The plastic liner of the scanner slot needs something to hold its back wall. Distances are ahead of the truck's middle and above the ground.

The liner's rear face stands at 437 ahead. It has two 3.4 holes, ±90 from the centre line and 178 up, and the slot's roof is at 190. The steel floor's top is at 30, with M5 threads at ±88, 462 ahead. An M6 levelling rod for the scanner rises from the floor at 17 to the left, 460 ahead; a nut on it must clamp down here too. Further nuts, from 77 to 90 up, are set with a spanner that has to get past this piece. A controller's case begins at 425 ahead.

It bears only the liner's weight and some vibration, in a dry hall. Make it for 200 trucks a year.

The load is slight; reach and access decide the shape. One L of 3 mm DC01, laser-cut and bent once, joins floor and liner without a weld. Zinc plating protects it indoors.

The foot is 40 deep and carries two 5.5 holes for the floor's threads and a 6.6 hole for the levelling rod, so that the rod's nut clamps the foot as well. The upright stands against the liner at 437 and ends level with the slot's roof at 190. Its back is at 434, 9 mm clear of the controller.

The bracket is 220 wide, to take in the liner's holes at ±90. These are tapped M3 here, because a nut behind the upright would be hard to hold.

A window 176 wide, from 56 to 164 up, lets the spanner through to the nuts, but only while the controller is out: its case, 210 wide and from 63 to 173 up, stands 9 mm behind the window. The nuts are set roughly before it goes in. The scan plane is set to within 0.1 degrees on the finished truck, and for each correction there the controller must be unscrewed and lifted out. It leaves posts of 22 at the sides and a bar of 26 across the top for the liner's screws.

CAD program (CadQuery, mm):

```python
"""Nose bracket. Carries the slot liner. The scanner's rear rod stands in its foot, and a spanner reaches the rods' nuts through its window while the controller is out."""

import cadquery as cq

SLOT_HIGH = 190
LINER_Y = -437
CLEARANCE = 25
BASE_T = 5
FLOOR = CLEARANCE + BASE_T
BRACKET_T, NOSE_BRACKET_W, NOSE_HOLES, LINER_HOLES = 3, 220, [(-88, -462), (88, -462)], [(-90, 178), (90, 178)]
LEVEL_RODS = [(-87, -500), (17, -510), (17, -460)]
CLEAR = {3: 3.4, 4: 4.5, 5: 5.5, 6: 6.6, 8: 9, 10: 11}  # ISO 273, medium
FAR = 1200

foot_end = NOSE_HOLES[0][1] - 12
back = LINER_Y + BRACKET_T
bend_y, bend_z = LINER_Y - BRACKET_T, FLOOR + 2 * BRACKET_T

# The section of the bent sheet; its inside radius is BRACKET_T
bracket = (
    cq.Workplane("YZ")
    .moveTo(foot_end, FLOOR)
    .lineTo(bend_y, FLOOR)
    .tangentArcPoint((back, bend_z), relative=False)
    .lineTo(back, SLOT_HIGH)
    .lineTo(LINER_Y, SLOT_HIGH)
    .lineTo(LINER_Y, bend_z)
    .tangentArcPoint((bend_y, FLOOR + BRACKET_T), relative=False)
    .lineTo(foot_end, FLOOR + BRACKET_T)
    .close()
    .extrude(NOSE_BRACKET_W / 2, both=True)
)

nose_holes = cq.Workplane("XY").pushPoints(NOSE_HOLES).circle(CLEAR[5] / 2).extrude(FLOOR + BRACKET_T)
rod_hole = cq.Workplane("XY").pushPoints(LEVEL_RODS[2:]).circle(CLEAR[6] / 2).extrude(FLOOR + BRACKET_T)
liner_holes = cq.Workplane("XZ").pushPoints(LINER_HOLES).circle(3 / 2).extrude(FAR)
window = cq.Workplane("XZ").center(0, 110).rect(2 * 88, 2 * 54).extrude(FAR).edges("|Y").fillet(12)

result = bracket.cut(nose_holes).cut(rod_hole).cut(liner_holes).cut(window)
```
